A toy dog's leg gearbox has a spring-loaded clutch on its cross shaft. This part closes the stack on the shaft and is also the shaft's bearing in the gearbox cover. There are two in each dog, so 400,000 a year.

Positions are along the shaft from its middle, in mm.

- Shaft: steel hexagon, 6 across flats. An E-clip, 11 across, sits from 14.2 to 14.9 and is fitted last.
- Output gear: its hub, 10.2 across, ends at 9.8 and pushes outward with 80 N, or 88 N when the clutch slips. It then turns against this part.
- Cover: plastic wall from 12 to 13.5 with a 9.6 bore, which has a 0.2 chamfer at its inner mouth. The radial load there is about 48 N when the clutch slips.
- The stack must stay together while the clip goes on.
- No lubricant: grease would spoil the clutch.

With no grease allowed, the part has to slide dry on the gear's face and in the cover's bore. Acetal does that well in the ABS cover. The gear is acetal too, which is a poorer pair, but the two slide only while the clutch slips; their wear has to be tested. Moulding forms the hexagonal hole at no extra step.

The hole is 5.91 mm across flats, a press fit of 0.09 mm. It makes the bush turn with the shaft and is meant to hold the 80 N of the spring until the clip is in. A 0.4 mm lead-in starts the shaft.

The flange is 10.8 mm wide, so it covers the whole end of the gear's hub. It stops 0.2 mm short of the cover, which leaves the shaft a little float. Beyond it a journal of 9.4 mm runs through the cover with 0.2 mm of play and ends at the clip, which takes the thrust. The bore's chamfer leaves 1.3 mm of the wall to bear on, so the journal's pressure is 48 / (9.4 × 1.3) = 3.9 MPa, which is low for acetal.

The part in build123d (millimetres):

```python
"""Shaft bush. It is pressed on against the spring, and holds it while the clip goes in."""

import math
from build123d import *

CUT = Mode.SUBTRACT
PIN_DRAFT = 0.6
LEAD_IN = 0.4
BOX_ROOM = 12
SHAFT_AF = 6
BUSH_D = 9.4
BUSH_FLANGE = 10.8
BUSH_Z = 9.8
SHAFT_PRESS = 0.09
CLIP_Z = 14.2


def tan(angle):
    return math.tan(math.radians(angle))


def polar(r, angle):
    return r * math.cos(math.radians(angle)), r * math.sin(math.radians(angle))


def outline(points, inset=0.0, z=0.0):
    """A closed wire through corners (x, y) or (x, y, radius), moved inward by inset."""
    corners = [Vector(p[0], p[1], z) for p in points]
    count = len(corners)
    hand = math.copysign(1, sum(corners[k - 1].cross(corners[k]).Z for k in range(count)))
    runs = []
    for k, corner in enumerate(corners):
        a, b = (corner - corners[k - 1]).normalized(), (corners[(k + 1) % count] - corner).normalized()
        turn = math.atan2(a.cross(b).Z, a.dot(b))
        inward = Vector(-(a + b).Y, (a + b).X).normalized() * hand
        corner += inward * (inset / math.cos(turn / 2))
        r = max(points[k][2] - inset * hand * math.copysign(1, turn), 0.2) if len(points[k]) > 2 else 0
        leg, bulge = r * abs(math.tan(turn / 2)), r * (1 / math.cos(turn / 2) - 1)
        runs.append((corner - a * leg, corner + (b - a).normalized() * bulge, corner + b * leg) if r else (corner,))
    edges = []
    for k, run in enumerate(runs):
        edges += [Edge.make_three_point_arc(*run)] if len(run) > 1 else []
        edges.append(Edge.make_line(run[-1], runs[(k + 1) % count][0]))
    return Wire(edges)


def hexagon(across, corner=30):
    return [polar(across / math.sqrt(3), corner + 60 * k) for k in range(6)]


def prism(points, z0, z1, draft=1.0, inset=0.0):
    """The outline raised from z0 to z1, narrowing on its way by the draft."""
    if not draft:
        return Solid.extrude(Face(outline(points, inset, z0)), (0, 0, z1 - z0))
    return Solid.make_loft([outline(points, inset, z0), outline(points, inset + abs(z1 - z0) * tan(draft), z1)], ruled=True)


def shaft_seat(mouth, land, end, press=SHAFT_PRESS):
    """A hexagonal hole for the cross shaft: a lead-in at the mouth, the least draft up to the land, and straight from there on."""
    bore, run = SHAFT_AF - press, abs(land - mouth)
    wide, inward = bore + 2 * run * tan(PIN_DRAFT), math.copysign(1, end - mouth)
    return [prism(hexagon(bore, 0), mouth, end, 0), prism(hexagon(wide - 0.2, 0), mouth + inward * (LEAD_IN + 0.1), mouth - inward * 0.05, -45),
            *([prism(hexagon(bore, 0), land, mouth, -PIN_DRAFT)] if run else [])]


def turned(profile, start=0.0):
    """Corners (r, z) or (r, z, radius), revolved about z."""
    return Rot(0, 0, start) * Solid.revolve(Plane.XZ * Face(outline(profile)), 360, Axis.Z)


def bush(flange):
    """A journal for the gear case, pressed on the shaft and backed by an E-clip."""
    inner = BOX_ROOM - 0.2
    return turned([(0, BUSH_Z), (flange / 2, BUSH_Z), (flange / 2, inner), (BUSH_D / 2, inner), (BUSH_D / 2, CLIP_Z - 0.3), (BUSH_D / 2 - 0.3, CLIP_Z), (0, CLIP_Z)])


with BuildPart() as part:
    add(bush(BUSH_FLANGE))
    add(shaft_seat(BUSH_Z, BUSH_Z, 20), mode=CUT)

result = part.part
```
